What's wanted is a rain cover for the batteries on top of a flying camera. Crews lift it off by hand for every battery change. We make 20 a year and won't buy a press tool.

It sits on a round floor plate, 228 mm across and 6.35 mm thick. Heights count from the plate's top. In the plate's edge, at half its thickness, are four M3 threads for thumb screws, at 45° and every 90°; at 0° a 3 mm pin stands out 4 mm, so the cover goes on one way only. Two packs rise to 158 mm. Their corners, rounded to 7 mm, reach 103 mm from the axis.

Stay below 210 mm in height and 250 mm across, and keep it light: it sits at the top of the mast. Water must not collect on it or creep under the plate.

A round shell in twenties is a job for spinning: 3003 sheet over a simple former, with no seam to leak. The wall is 1.21 mm.

The drum is 219.2 mm inside, which leaves 6 mm beside the packs' corners. Its crown rises 22 mm from the drum to a small flat in the middle, about 40 mm across, to shed water, and stands 186 mm above the plate inside. A 25 mm radius joins crown and drum, and still clears the packs by about 5 mm.

Near the foot the wall steps out by 5 mm. This shoulder rests on the plate and carries the cover, so the thumb screws only hold it down. The rim below is 229.2 mm inside and ends 4 mm under the plate, where water drips off.

Four 4 mm holes take the screws. A notch, 3.5 mm wide and 9.5 mm high, drops over the pin with room to spare above it, so the shoulder always seats first.

The part in CadQuery (millimetres):

```python
"""Top cover, drawn upside down: z counts from the inside of the crown toward the rim, and the plate's top lies at z = 185.65."""

import math
import cadquery as cq

SHEET_PLAY = 0.6  # between the plate's edge and the rim, on each side
TRAY_D, TRAY_T, HOOD_WALL, HOOD_SKIRT, HOOD_SCREWS = 228, 6.35, 1.21, 4, (45, 135, 225, 315)
HOOD_R, HOOD_HIGH, HOOD_FLAT, HOOD_DOME, HOOD_CROWN, HOOD_KNUCKLE = TRAY_D / 2 + SHEET_PLAY, 196, 45, 22, 150, 25
HOOD_STEP, HOOD_STEP_ROUNDS, HOOD_SCREW_HOLE = 5, (2.5, 0.8), 4  # the cover's shoulder rests on the tray
HOOD_NOTCH = 3.5
HOOD_NOTCH_DEEP = 9.5


def hood_section():
    """The wall of the top cover, from the middle of its crown to its rim."""
    drum_r, shoulder = HOOD_R - HOOD_STEP, HOOD_HIGH - HOOD_SKIRT - TRAY_T
    slope = math.atan2(HOOD_DOME, drum_r - HOOD_FLAT)
    inside = [(0, 0), (HOOD_FLAT, 0), (drum_r, HOOD_DOME), (drum_r, shoulder), (HOOD_R, shoulder), (HOOD_R, HOOD_HIGH)]
    outside = [
        (0, -HOOD_WALL),
        (HOOD_FLAT + HOOD_WALL * math.tan(slope / 2), -HOOD_WALL),
        (drum_r + HOOD_WALL, HOOD_DOME - HOOD_WALL * math.tan(math.pi / 4 - slope / 2)),
        (drum_r + HOOD_WALL, shoulder - HOOD_WALL),
        (HOOD_R + HOOD_WALL, shoulder - HOOD_WALL),
        (HOOD_R + HOOD_WALL, HOOD_HIGH),
    ]
    inner_rounds = (HOOD_CROWN, HOOD_KNUCKLE, *HOOD_STEP_ROUNDS)
    # the first step round is hollow on the outside, so the wall makes it smaller there
    outer_rounds = [r + side * HOOD_WALL for r, side in zip(inner_rounds, (1, 1, -1, 1))]

    section = cq.Sketch().polygon([*inside, *reversed(outside), inside[0]])
    for (x, y), r in [*zip(inside[1:-1], inner_rounds), *zip(outside[1:-1], outer_rounds)]:
        section = section.reset().vertices(cq.selectors.NearestToPointSelector((x, y, 0))).fillet(r)
    return section.reset()


cover = cq.Workplane("XZ").placeSketch(hood_section()).revolve(360, (0, 0, 0), (0, 1, 0))

notch = (
    cq.Workplane("XY", origin=(HOOD_R, 0, HOOD_HIGH - HOOD_NOTCH_DEEP))
    .box(2 * HOOD_STEP, HOOD_NOTCH, HOOD_NOTCH_DEEP, centered=(True, True, False))
)
cover = cover.cut(notch)

screw_hole = (
    cq.Workplane("YZ", origin=(HOOD_R - 0.5, 0, HOOD_HIGH - HOOD_SKIRT - TRAY_T / 2))
    .circle(HOOD_SCREW_HOLE / 2)
    .extrude(HOOD_WALL + 1)
)
for a in HOOD_SCREWS:
    cover = cover.cut(screw_hole.rotate((0, 0, 0), (0, 0, 1), a))

result = cover
```
